A fixture tray sticks out from the end of a tool cart, and people lean on it. One of these on each side carries it from the cart's side panel.

Measured out from the panel's outer face and down from the top:
- The panel's flange reaches 38 mm inward. It has 7 mm holes 19 mm in, at 14, 43, 90.2, 119.2 and 166.4 mm down, and more below.
- The first two are shared with a removable shelf. While that is out, the tray must still be held.
- The tray is 51 mm high, reaches 305 mm out and takes M6 screws 37 and 276 mm out, 28 mm down.
- Worst load: 446 N at the outer end of one side.
- M6 joints here grip with 1.75 kN each.
- Both sides should use the same part. 1,200 a year.

The load acts in the plane of the tray's side, so a flat plate is enough: 2.66 mm DC01, laser-cut with no bends. The same piece then fits front and back.

What matters is how far apart the flange screws are. The load makes about 446 × 0.324 = 145 N·m about them. With screws at 14, 43 and 166.4 mm the worst one sees about 1.0 kN, inside its 1.75 kN of grip. That sets the depth at 178 mm. The plate itself is hardly stressed, at about 10 MPa.

Outward it tapers to the tray's own 51 mm, which saves sheet and leaves room below. The two holes in between are spares: before the shelf comes out, one screw moves to a spare, so each cheek still has two and can't swing down. At most 76 mm apart, they would see 1.9 kN or more under the worst load and slip, so nobody should lean on the tray meanwhile. Corners are rounded to 3 mm.

CAD program (CadQuery, mm):

```python
"""Tray cheek."""

import cadquery as cq

T = 2.66  # 12 gauge
CORNER_R = 3
BOLT_HOLE = 7
FLANGE = 38
LEVEL_PITCH = 76.2
CORNER_DROPS = (14, 43)  # screws shared with the shelf, down from the top; the flange repeats them every LEVEL_PITCH
SIDE_DROP = 28
TRAY_L = 305
TRAY_H = 51
TRAY_BOLTS = (37, 276)  # out from the panel
CHEEK_H, CHEEK_HEEL = 178, 30
CHEEK_DROPS = [i * LEVEL_PITCH + drop for i in range(3) for drop in CORNER_DROPS][:5]

cheek = (
    cq.Workplane("XY")
    .polyline([(FLANGE, 0), (-TRAY_L, 0), (-TRAY_L, -TRAY_H), (-CHEEK_HEEL, -CHEEK_H), (FLANGE, -CHEEK_H)])
    .close()
    .extrude(T)
    .edges("|Z")
    .fillet(CORNER_R)
    .faces(">Z")
    .workplane(origin=(0, 0, 0))
    .pushPoints([(FLANGE / 2, -drop) for drop in CHEEK_DROPS] + [(-x, -SIDE_DROP) for x in TRAY_BOLTS])
    .hole(BOLT_HOLE)
)

result = cheek
```
